Two side walls of a small robot's shin, cut from 3 mm acrylic, stand 29 mm apart, and this part ties them together at the back and carries two cable connectors. Measured from the midpoint between the walls' slots, which are upright, 40.2 × 3.2 mm and level with each other, the connectors stick to the rear face, each 10 mm wide and 26 mm high: one centred 7 mm outward and 29.3 up, the other 7 mm inward and 10.7 down. The knee motor's case begins 56 mm above that point and the ankle motor's 56 mm below, so there is room between; the leg's turning motor can twist the shin with 1.08 N m about the upright axis. A second plate ties the walls at the front, its middle 32 mm ahead of the same point. The robot works indoors, and 40 parts are made a year.

A flat tie does both jobs, so I laser-cut a plate of 3 mm white cast acrylic, 29 mm wide and 72 mm high. It runs from 25.7 mm below the datum to 46.3 mm above, which backs both connectors fully and stays about 10 mm short of the knee motor.

Tabs 40 mm long fill the walls' slots. This length resists the walls sliding up and down past each other when the shin is twisted. With the front plate they make a tube, 32 × 32 mm between the middles of its sides, whose shear flow is 1080 / (2 × 32 × 32) = 0.53 N/mm. Over the 112 mm between the motors that is about 59 N. The wall pushes it onto a tab's end, and in one direction of twist that end is the 6.5 mm stub which the screw's slot cuts off: 59 / (6.5 × 3) = 3 MPa in shear at its root, and 59 / (2.45 × 3) = 8 MPa on its end face, without the lead-in. Acrylic bears both easily.

One screw through each wall draws it against a nut held in the plate's edge. The nuts are wider than the plate is thick and stand out of its face. In the middle of the tabs, the inner one would lie under the lower connector. I therefore put the outer nut 12 mm below the middle and the inner one 12 mm above, where both are clear.

The part in CadQuery (millimetres):

```python
"""Shin rear, drawn flat about the midpoint between the walls' slots: X points outward, Y up."""

import cadquery as cq

T = 3.0  # cast acrylic sheet; set it to the batch's measured thickness, and the tabs' height follows; the walls' slots must be cut to suit
TAB_HIGH = T - 0.05  # the washer nips the slotted plate and then lands on the tab, which keeps the strips beside the slot under 10 MPa
LEAD_IN = 0.5
HOLE = 3.0  # clearance for a 4-40 screw
POCKET = (6.5, 2.6)  # takes a 4-40 nut
INNER = 29.0
SHIN_PLATE_Z = 113.7
SHIN_REAR_Z = (88.0, 160.0)
SHIN_REAR_TAB = 40.0
SHIN_STAGGER = 12.0
PLAIN = (2.5, 6.5)  # nut, stem
EAST = 0
NORTH = 90
WEST = 180
SHIN_REAR_TEES = [(INNER / 2, -SHIN_STAGGER, EAST, PLAIN), (-INNER / 2, SHIN_STAGGER, WEST, PLAIN)]


def on_edge(x, y, out):
    """A place on a plate's edge, with Y pointing out of the plate."""
    return cq.Workplane("XY", origin=(x, y, 0)).transformed(rotate=(0, 0, out - NORTH))


def both_sides(*corners):
    """The corners of a right half, from the bottom up, and those of the left half."""
    return [*corners, *[(-x, y) for x, y in reversed(corners)]]


def tab(x, y, out, length):
    """A tab with lead-in chamfers."""
    half = length / 2
    corners = both_sides((half, -1), (half, TAB_HIGH - LEAD_IN), (half - LEAD_IN, TAB_HIGH))
    return on_edge(x, y, out).polyline(corners).close().extrude(T / 2, both=True)


def nut_slot(x, y, out, fixing):
    """The way for a screw into the plate's edge, crossed by the pocket of its nut."""
    nut, stem = fixing
    way = (
        on_edge(x, y, out)
        .center(0, (T - stem) / 2)
        .rect(HOLE, stem + T)
        .extrude(T, both=True)
    )
    pocket = (
        on_edge(x, y, out)
        .center(0, -nut - POCKET[1] / 2)
        .rect(*POCKET)
        .extrude(T, both=True)
    )
    return way.union(pocket)


low, high = (z - SHIN_PLATE_Z for z in SHIN_REAR_Z)
part = (
    cq.Workplane("XY")
    .center(0, (low + high) / 2)
    .rect(INNER, high - low)
    .extrude(T / 2, both=True)
    .union(tab(INNER / 2, 0, EAST, SHIN_REAR_TAB))
    .union(tab(-INNER / 2, 0, WEST, SHIN_REAR_TAB))
)
for tee in SHIN_REAR_TEES:
    part = part.cut(nut_slot(*tee))

result = part
```
